This part closes a steam autoclave's left side, as seen from the rear, and both its corner strips. Datums, mm: centre plane (x, leftward), rear face (y), floor (z).
- Side face x 305, from y 0 to 716; front strip slants to x 210, y 745.
- Base tray, underside z 66.2: M5 nuts at x 287, y 140, 360, 580.
- Deck lip, underside z 748: screws at x 291, y 60, 670.
- At x 210, screws join the rear box (y 12; z 130, 260, 450, 670) and front panel (y 732; z 85, 630).
- Fascia screws: y 706; z 623, 726.
- Rear fittings at x 258: 60 spare opening z 698, its cover's screws on a 78 circle, one on top; 48 gauge z 595; 9 reset buttons z 489, 410, M3 screws 14 either side; M16 fitting z 215; M20 ports z 159, 104.
- Vent warm air high up, finger-safe.
- Wiped with ethanol; 300 a year.

One piece of 1.2 mm 304, laser-cut and bent, makes the side and both corner strips, so the upright corners have no seams to weld or clean.

The strips end in 22 mm lips at x 210, which give the rear box and front panel a face to screw to. The bottom flange goes under the base tray and is 26 mm wide. At 22 mm, its 5.5 mm holes would be only 1.3 mm from the edge. The strips stop 1.2 mm short of the top and bottom flanges, so the corners stay open and fold without touching.

Twenty upright slots, 108 × 8 mm, sit between z 603 and 711, where warm air collects. Together they open about 17,000 mm². A 12 mm test finger cannot enter 8 mm, and 21.5 mm of sheet remains between slots.

Fittings get 0.4 to 1 mm of play in their holes. Pilots are 3.2 mm for 4.2 mm tapping screws and 2.2 mm for the spare opening's cover.

CAD program (FreeCAD, mm):

```python
"""Left panel, as seen from the rear. Here x runs rightward, so the panel lies at negative x."""

from math import cos, radians, sin, tan

import FreeCAD as App
import Part
from FreeCAD import Vector

HALF, SIDE, SKIRT, DECK, DECK_EDGE = 305, 716, 65, 790, 42
PANEL_T = 1.2
LIP = 22
PANEL_TOP = DECK - DECK_EDGE
STRIP_Y = 745
FASCIA_Z = 603
BOX_HALF = 210
BOX_TOP = 746
SIDE_SLOTS, SIDE_SLOT_PITCH, SIDE_SLOT_Z = 20, 29.5, 657
FLANGE_X, FLANGE_Y, DECK_SCREW_Y = HALF - 14, (140, 360, 580), (60, 670)  # screws to base and deck
BOX_SCREW_Y, BOX_SCREW_Z, PLATE_SCREW_Z = 12, (130, 260), (450, 670)
DOOR_SCREW_Y = STRIP_Y - 13
DOOR_SCREW_Z = (85, 630)
FASCIA_SCREW_Y, FASCIA_SCREW_Z = SIDE - 10, (FASCIA_Z + 20, BOX_TOP - 20)
CLEAR, PILOT = 4.5, 3.2  # holes for 4.2 tapping screws
STRIP_X = 258
DISC_Z = 698
DISC_PCD = 78
GAUGE_Z = 595
RESET_Z = (489, 410)
BARB_Z = 215
PUMP_WATER_Z = 159
DRAIN_Z = 104
UNIT_SCREWS = 28
X, Y, Z = Vector(1, 0, 0), Vector(0, 1, 0), Vector(0, 0, 1)


def circle_of(d, count, start=0):
    return [(d / 2 * cos(radians(start + 360 * k / count)), d / 2 * sin(radians(start + 360 * k / count))) for k in range(count)]


def outline(points):
    """A face inside (corner, radius) pairs."""
    runs = []
    for k, (b, r) in enumerate(points):
        if not r:
            runs.append([b])
            continue
        u = (points[k - 1][0] - b).normalize()
        v = (points[(k + 1) % len(points)][0] - b).normalize()
        half = u.getAngle(v) / 2
        runs.append([b + u * (r / tan(half)), b + (u + v).normalize() * (r * (1 / sin(half) - 1)), b + v * (r / tan(half))])
    edges = []
    for run, after in zip(runs, runs[1:] + runs[:1]):
        if len(run) > 1:
            edges.append(Part.Arc(*run).toShape())
        edges.append(Part.makeLine(run[-1], after[0]))
    return Part.Face(Part.Wire(edges))


def folded(points, t):
    """The section of a bent sheet; points run anticlockwise along its outside."""
    spots = [Vector(x, y, 0) for x, y in points]
    normals = []
    for a, b in zip(spots, spots[1:]):
        d = (b - a).normalize()
        normals.append(Vector(-d.y, d.x, 0))
    outer, inner = [], []
    for k, (p, m, n) in enumerate(zip(spots, normals[:1] + normals, normals + normals[-1:])):
        bend = 2 * t if 0 < k < len(spots) - 1 else 0
        outer.append((p, bend))
        inner.append((p + (m + n) * (t / (1 + m.dot(n))), max(bend - t, 0)))
    return outline(outer + inner[::-1])


def bore(places, way, d, depth):
    """Cutters for holes reaching depth to both sides of each place."""
    return [Part.makeCylinder(d / 2, 2 * depth, Vector(*at) - way * depth, way) for at in places]


def side_slot(y, length=108, width=8):
    """The cutter for one upright slot in the side."""
    x, r = HALF + 1, width / 2
    low, high = SIDE_SLOT_Z - length / 2 + r, SIDE_SLOT_Z + length / 2 - r
    wire = Part.Wire([
        Part.Arc(Vector(x, y - r, low), Vector(x, y, low - r), Vector(x, y + r, low)).toShape(),
        Part.makeLine(Vector(x, y + r, low), Vector(x, y + r, high)),
        Part.Arc(Vector(x, y + r, high), Vector(x, y, high + r), Vector(x, y - r, high)).toShape(),
        Part.makeLine(Vector(x, y - r, high), Vector(x, y - r, low)),
    ])
    return Part.Face(wire).extrude(X * -(PANEL_T + 2))


def side_panel():
    """The right-hand shell with its rear and front strips."""
    edge = 2 * PANEL_T
    plan = [(BOX_HALF, LIP), (BOX_HALF, 0), (HALF, 0), (HALF, SIDE), (BOX_HALF, STRIP_Y), (BOX_HALF, STRIP_Y - LIP)]
    shell = folded(plan, PANEL_T).extrude(Z * (PANEL_TOP - SKIRT - 2 * edge))
    shell.translate(Z * (SKIRT + edge))

    section = [(HALF - 26, SKIRT), (HALF, SKIRT), (HALF, PANEL_TOP), (HALF - LIP, PANEL_TOP)]
    flanges = folded(section, PANEL_T).extrude(Z * (SIDE - 6))
    flanges.Placement = App.Placement(Vector(0, SIDE - 3, 0), App.Rotation(X, 90))
    panel = shell.fuse(flanges).removeSplitter()

    first = SIDE / 2 - SIDE_SLOT_PITCH * (SIDE_SLOTS - 1) / 2
    cutters = [side_slot(first + k * SIDE_SLOT_PITCH) for k in range(SIDE_SLOTS)]
    cutters += bore([(FLANGE_X - 4, y, SKIRT) for y in FLANGE_Y], Z, 5.5, 2)
    cutters += bore([(FLANGE_X, y, PANEL_TOP) for y in DECK_SCREW_Y], Z, CLEAR, 2)
    pilots = [(BOX_HALF, BOX_SCREW_Y, z) for z in BOX_SCREW_Z + PLATE_SCREW_Z] + [(BOX_HALF, DOOR_SCREW_Y, z) for z in DOOR_SCREW_Z]
    cutters += bore(pilots + [(HALF, FASCIA_SCREW_Y, z) for z in FASCIA_SCREW_Z], X, PILOT, 2)
    return panel.cut(cutters)


panel = side_panel().mirror(Vector(0, 0, 0), X)
holes = []
for z, d in (DISC_Z, 60), (GAUGE_Z, 48.4), (BARB_Z, 16.5), (PUMP_WATER_Z, 20.5), (DRAIN_Z, 20.5), *((z, 10) for z in RESET_Z):
    holes += bore([(-STRIP_X, 0, z)], Y, d, 2)
holes += bore([(-STRIP_X + s * UNIT_SCREWS / 2, 0, z) for z in RESET_Z for s in (-1, 1)], Y, 3.4, 2)
holes += bore([(x - STRIP_X, 0, DISC_Z + z) for x, z in circle_of(DISC_PCD, 3, 90)], Y, 2.2, 2)

result = panel.cut(holes).removeSplitter()
Part.show(result)
```
